A hook cassette on a rock gripper rolls on a fixed 4 mm steel stem. This part sits on the stem's end, pulls the cassette along and limits its roll. Positions are from the stem's axis.

- Stem end: two flats, 3 mm apart and 1.5 mm long, then an M3 thread for a lock nut. The part must not turn on the stem.
- Cassette: an aluminium back with a recess 19 mm wide and 3 mm deep, in which the part works, and a bronze bush of 8 mm flush with the recess floor.
- Stop pin: a slotted spring pin, 2 mm in its hole and up to 2.4 mm where it stands free, fixed in the back 6.5 mm from the axis, standing through the recess.
- Roll: 20° each way, then a firm stop.
- Pull: up to 135 N if one cassette takes its arm's whole load.
- Grit is about, and there is little oil on this face.
- 32 a year.

A flat washer with the right cut-outs does all three jobs, so it is laser-cut from 2.5 mm C260 brass, which slides on the aluminium back and the bronze bush. In the 3 mm recess that leaves room for running play.

The disc is 15 mm across. Its face is large for the load: 135 N over more than 100 mm² is about 1 MPa. The centre hole is 4.2 mm round with two flats, which key it to the stem. Flats 3.2 mm apart would be too loose: the disc could turn about 4.5° each way before they catch, and the cassette could then roll that much too far. The hole's flats are therefore laser-cut 2.9 mm apart and filed until the disc just slides onto the stem, at 3.05 mm at most, which leaves about 1°. Because the stem's flats are shorter than the disc is thick, the lock nut clamps the disc and not the end of the flats.

The stop pin swings in a notch drawn to give a 2.4 mm pin 20° each way. The pin's outer edge then lies at 7.7 mm, outside the disc's radius of 7.5 mm, so a closed slot would have no rim. The notch is therefore open to the edge, and its two ends are the stops.

A notch for a 2 mm pin would be too tight. Its floor would lie 5.5 mm from the axis, and the free end of the spring pin can reach in to 5.3 mm. The cassette would bind, and meet its stops up to 1.8° early. The floor therefore lies 5 mm from the axis, which leaves the thickest pin 0.3 mm, and each end stands 0.2 mm further back. A pin no thicker than 2 mm would let the cassette roll 1.8° further.

The model, in FreeCAD, shows the finished disc, with the hole's flats filed to 3.05 mm; the drawing for the laser has them 2.9 mm apart:

```python
"""Thrust disc."""

import math
import FreeCAD as App
import Part
from FreeCAD import Vector

HOLE_PLAY = 0.1  # round the stem's end
FLAT_PLAY = 0.05  # across the stem's flats, at most; the hole's are laser-cut 2.9 apart and filed to fit
ROLL = 20
STOP_D = 2.4  # the spring pin, where it stands free
STEM_D = 4
DISC_D = 15
DISC_T = 2.5
DISC_PIN_Z = 6.5
NOTCH_R = DISC_PIN_Z - 0.3  # the notch's middle line lies further in than the pin, so that its floor clears it
STEM_AF = 3


def polar(r, a):
    return Vector(r * math.cos(math.radians(a)), r * math.sin(math.radians(a)), 0)


def turned(x, y, a):
    c, s = math.cos(math.radians(a)), math.sin(math.radians(a))
    return Vector(x * c - y * s, x * s + y * c, 0)


def flats(af):
    """What is milled off a shaft to leave two flats."""
    return Part.makeCompound([
        Part.makeBox(af, 2 * af, DISC_T, Vector(x, -af, 0))
        for x in (-1.5 * af, 0.5 * af)
    ])


def notch_side(s):
    """The notch's points on one side, from the rim to the floor."""
    r = STOP_D / 2
    k = r * math.sqrt(0.5)
    return (
        turned(math.sqrt((DISC_D / 2) ** 2 - r ** 2), s * r, s * ROLL),
        turned(NOTCH_R, s * r, s * ROLL),
        turned(NOTCH_R - k, s * k, s * ROLL),  # halfway round the corner
        polar(NOTCH_R - r, s * ROLL),
    )


rim1, side1, mid1, floor1 = notch_side(-1)
rim2, side2, mid2, floor2 = notch_side(1)

outline = Part.Wire([
    Part.Arc(rim2, Vector(-DISC_D / 2, 0, 0), rim1).toShape(),
    Part.LineSegment(rim1, side1).toShape(),
    Part.Arc(side1, mid1, floor1).toShape(),
    Part.Arc(floor1, polar(NOTCH_R - STOP_D / 2, 0), floor2).toShape(),
    Part.Arc(floor2, mid2, side2).toShape(),
    Part.LineSegment(side2, rim2).toShape(),
])
disc = Part.Face(outline).extrude(Vector(0, 0, DISC_T))

hole = Part.makeCylinder(STEM_D / 2 + HOLE_PLAY, DISC_T).cut(flats(STEM_AF + FLAT_PLAY))
disc = disc.cut(hole)

result = disc
Part.show(result)
```
